The cam shaft of a spring-closed breaker needs one part that does two jobs: it gives the closing latch something to hold, and it moves the "charged" flag.

Datum: shaft axis; x along the shaft, from the flag's plane.

- Shaft: hexagon, 19 mm across flats.
- The latch hook, from x = 20.5 to 26.5, catches a round 8 mm surface centred 30 mm above the axis, over the middle of a flat.
- A spring of 1370 N, acting 5.2 mm off the axis, loads the latch while it holds, and arrives with a knock after every charge.
- The flag's tail lies against the part from below: 34 mm under the axis when charged, about 42 mm after the shaft has turned 165°. The movement must be smooth.
- Room: 50 mm radius, from x = −8. Apart from the latching surface, nothing may reach x = 20.5.
- 1000 a year.

The held torque is 1370 × 5.2 mm = 7.1 N m, so the latch loads the pin with 7.1/0.030 = 237 N. It acts 4.5 mm from the pin's root: 237 × 4.5/50 = 21 MPa. That leaves a wide margin for the knock. The 1 mm fillet at the root is there for the same reason.

The flag needs about 8 mm of smooth movement. A round disc of 38 mm radius, set 4 mm off the axis towards the pin, gives 34 mm below the shaft when charged and 42 mm when run down. It is 10 mm thick, so the flag's tail stays on it.

A hub of 32 mm diameter and a 14 mm rib carry the pin out to x = 19, which leaves 1.5 mm to the latch. The pin alone goes on to 27.5, past the hook.

Disc, hub, rib and pin are investment cast as one piece in 42CrMo4, so no pin can work loose. The hexagon is then broached 0.1 mm over the shaft, and the part is welded on.

The part in CadQuery (millimetres):

```python
"""Stop disc. An eccentric that moves the charge flag, with the pin that the close latch holds."""

import math

import cadquery as cq

FLAG_X = (-48, -9, 30)
CLOSE_X = FLAG_X[2]
CAM_HEX = 19
WHEEL_T = 10
SLIP = 0.1
STOP_DISC_R, STOP_DISC_E, STOP_PIN_R, STOP_PIN_D, STOP_HUB_L = 38, 4, 30, 8, 19
FLAG_PLANE = [x + 15.5 for x in FLAG_X]


def side(x=0):
    """Sketch in (y, z); extrudes to the right."""
    return cq.Workplane("YZ").workplane(offset=x)


def within(low, high):
    """Selects what lies wholly in a box."""
    return cq.selectors.BoxSelector(low, high, boundingbox=True)


disc = side(-WHEEL_T / 2).center(0, STOP_DISC_E).circle(STOP_DISC_R).extrude(WHEEL_T)

# hub, and the rib out to the pin
rib = side().center(0, STOP_PIN_R / 2).slot2D(STOP_PIN_R + 14, 14, 90).extrude(STOP_HUB_L)
hub = (
    side()
    .circle(16)
    .extrude(STOP_HUB_L)
    .union(rib)
    .edges("|X")
    .edges(within((-1, -10, 10), (STOP_HUB_L + 1, 10, 20)))
    .fillet(3)
)
part = disc.union(hub)
part = part.edges(within((WHEEL_T / 2 - 0.5, -20, -20), (WHEEL_T / 2 + 0.5, 20, 40))).fillet(1)

pin = side().center(0, STOP_PIN_R).circle(STOP_PIN_D / 2).extrude(CLOSE_X + 4 - FLAG_PLANE[1])
part = part.union(pin)
# A fillet where the cast pin rises from its face.
part = part.edges(
    within(
        (STOP_HUB_L - 0.5, -STOP_PIN_D / 2 - 1, STOP_PIN_R - STOP_PIN_D / 2 - 1),
        (STOP_HUB_L + 0.5, STOP_PIN_D / 2 + 1, STOP_PIN_R + STOP_PIN_D / 2 + 1),
    )
).fillet(1)

hex_corners = (CAM_HEX + SLIP) / math.cos(math.pi / 6)
bore = side(STOP_HUB_L).polygon(6, hex_corners).extrude(-STOP_HUB_L - WHEEL_T)

result = part.cut(bore)
```
